Design the bend between a robot's elbow joint and its forearm. The two axes meet at a right angle; that point is the datum, with Z toward the joint and X toward the forearm.

- Joint side: rim at Z = 50.5 mm, outside diameter 116. A 111.9 mm spigot enters 6 mm. Ten M4 screws on a 101 mm circle straddle the plane of the bend, at 4.5 kN each.
- Forearm side: rim at X = 68 mm, outside diameter 87. An 83.9 mm spigot enters 6 mm. Ten M3 screws on a 75 mm circle, two of them in the plane of the bend, at 2.2 kN each.
- A radial M3 screw 3 mm below each rim fixes the angle: 7° from X toward −Y, and 7° from Y toward −Z.
- Four wires pass through.
- Worst moment: 186 N m, in an emergency stop.
- 1,500 a year; low mass matters.

A hollow bend with a smooth skin suits casting. The screw flanges make each mouth narrower than the hollow behind it, so a steel core could not be pulled out. I use gravity die casting in A356 on a sand core.

The skin narrows evenly from 116 to 87 mm around the bend, with a 5 mm wall. At the small end the worst moment gives 186,000 / 24,980 = 7.4 MPa, so strength is ample.

The threads decide the flanges. Cast A356 is soft, so the screws go in about three diameters: 11.7 mm for M4 and 9 mm for M3. With blind holes that needs flanges 16.5 and 12.5 mm thick, bored 88 and 64 mm for the wires and the core's support.

Flanges 2.5 to 3.3 times as thick as the wall freeze last, so the foundry must feed and chill them. Both pilot recesses, the threads and the locating holes are machined after casting.

The part in FreeCAD (millimetres):

```python
"""Elbow."""

import math

import FreeCAD as App
import Part
from FreeCAD import Vector

ELBOW_OFFSET = 123.5
THREAD = {3: dict(pitch=0.5), 4: dict(pitch=0.7)}
COUPLING_SCREWS = 10
LOCATING_ANGLE = -7

SIZE_25 = dict(neck=116, mate=73, coupling=dict(pilot=112, recess=6, circle=101, screw=(4, 14), sunk=0))
SIZE_17 = dict(neck=87, coupling=dict(pilot=84, recess=6, circle=75, screw=(3, 12), sunk=1))
ELBOW = dict(top=ELBOW_OFFSET - SIZE_25["mate"], mouth=68, bend_x=62, bend_z=44.6, wall=5, sections=7, floors=(22.5, 18.5), bores=(88, 64), root=3,
             longer=(6, 4))  # its coupling screws go three diameters into the soft cast alloy
Y, Z = Vector(0, 1, 0), Vector(0, 0, 1)


def pos(x, y, z):
    return App.Placement(Vector(x, y, z), App.Rotation())


def turn(axis, angle):
    return App.Placement(Vector(0, 0, 0), App.Rotation(axis, angle))


def placed(shape, frame):
    return shape.transformed(frame.toMatrix())


SIDEWAYS = turn(Y, 90) * turn(Z, 180)  # swaps x and z: from a module's axis to its port's


def polar(radius, angle):
    return radius * math.cos(math.radians(angle)), radius * math.sin(math.radians(angle))


def circle_of(diameter, count):
    """Evenly spaced places; they straddle the x axis."""
    return [polar(diameter / 2, 180 / count + k * 360 / count) for k in range(count)]


def tapped(m, engaged):
    """Tapped hole for a screw that goes in so far: the tap and the drill each go 1.5 pitches further, or more."""
    pitch = THREAD[m]["pitch"]
    run_out = math.ceil(16 * pitch) / 10
    radius = (m - pitch) / 2
    down, deep = engaged + run_out, engaged + 2 * run_out
    point = radius * math.tan(math.radians(20))
    thread = Part.makeCylinder(m / 2, down, Vector(0, 0, -down))
    core = Part.makeCylinder(radius, deep - down, Vector(0, 0, -deep))
    tip = Part.makeCone(0, radius, point, Vector(0, 0, -deep - point))
    return thread.multiFuse([core, tip])


def locating_frame(c):
    return pos(0, 0, -c["recess"] / 2) * turn(Z, LOCATING_ANGLE) * SIDEWAYS


def port_holes(j, port, longer):
    c = j["coupling"]
    m = c["screw"][0]
    # coupling threads
    thread = tapped(m, 1.5 * m + longer)
    holes = [placed(thread, port * pos(x, y, -c["recess"])) for x, y in circle_of(c["circle"], COUPLING_SCREWS)]
    # locating hole
    locating = Part.makeCylinder(3.1 / 2, (j["neck"] - c["pilot"]) / 2 + 1.5, Vector(0, 0, c["pilot"] / 2 - 0.5))
    return holes + [placed(locating, port * locating_frame(c))]


def port_recess(c):
    radius = c["pilot"] / 2
    pilot = Part.makeCylinder(radius, c["recess"] - 0.3, Vector(0, 0, -c["recess"]))
    chamfer = Part.makeCone(radius, radius + 0.3, 0.3, Vector(0, 0, -0.3))
    return pilot.fuse(chamfer)


ELBOW_PORTS = ((SIZE_25, pos(0, 0, ELBOW["top"])), (SIZE_17, SIDEWAYS * pos(0, 0, ELBOW["mouth"]) * turn(Z, -90)))


def elbow_bend(wall):
    """Circles that fan round the inner corner and narrow from the joint to the forearm."""
    e, large, small = ELBOW, SIZE_25["neck"] / 2, SIZE_17["neck"] / 2
    circles = []
    for k in range(e["sections"]):
        cos, sin = polar(1, 90 * k / (e["sections"] - 1))
        across = Vector(large * cos, 0, small * sin)
        circle = Part.Wire(Part.makeCircle(across.Length - wall))
        circle.Placement = App.Placement(
            Vector(e["bend_x"] * (1 - cos), 0, e["bend_z"] * (1 - sin)),
            App.Rotation(across, Vector(0, -1, 0), Vector(across.z, 0, -across.x), "ZXY"))
        circles.append(circle)
    return Part.makeLoft(circles, True, False, False, 8)


def elbow_skin():
    e = ELBOW
    necks = []
    for (j, port), straight in zip(ELBOW_PORTS, (e["top"] - e["bend_z"], e["mouth"] - e["bend_x"])):
        necks.append(placed(Part.makeCylinder(j["neck"] / 2, straight), port * pos(0, 0, -straight)))
    return elbow_bend(0).multiFuse(necks).removeSplitter()


def elbow_room(past=1):
    """The cored hollow, with a screw flange left at each mouth"""
    e = ELBOW
    low = -100
    inside = Part.makeBox(e["mouth"] - e["floors"][1] - low, 200, e["top"] - e["floors"][0] - low, Vector(low, -100, low))
    room = elbow_bend(e["wall"]).common(inside).Solids[0]
    # the curved edges of both floors, not the straight one where they meet
    room = room.makeFillet(e["root"], [edge for edge in room.Edges if not isinstance(edge.Curve, Part.Line)])
    mouths = []
    for (_, port), floor, bore in zip(ELBOW_PORTS, e["floors"], e["bores"]):
        mouths.append(placed(Part.makeCylinder(bore / 2, floor + 1 + past), port * pos(0, 0, -floor - 1)))
    return room.multiFuse(mouths).removeSplitter()


elbow = elbow_skin().cut(elbow_room())
for (j, port), longer in zip(ELBOW_PORTS, ELBOW["longer"]):
    elbow = elbow.cut(placed(port_recess(j["coupling"]), port))
    elbow = elbow.cut(port_holes(j, port, longer + j["coupling"]["sunk"]))

result = elbow.removeSplitter()
Part.show(result)
```
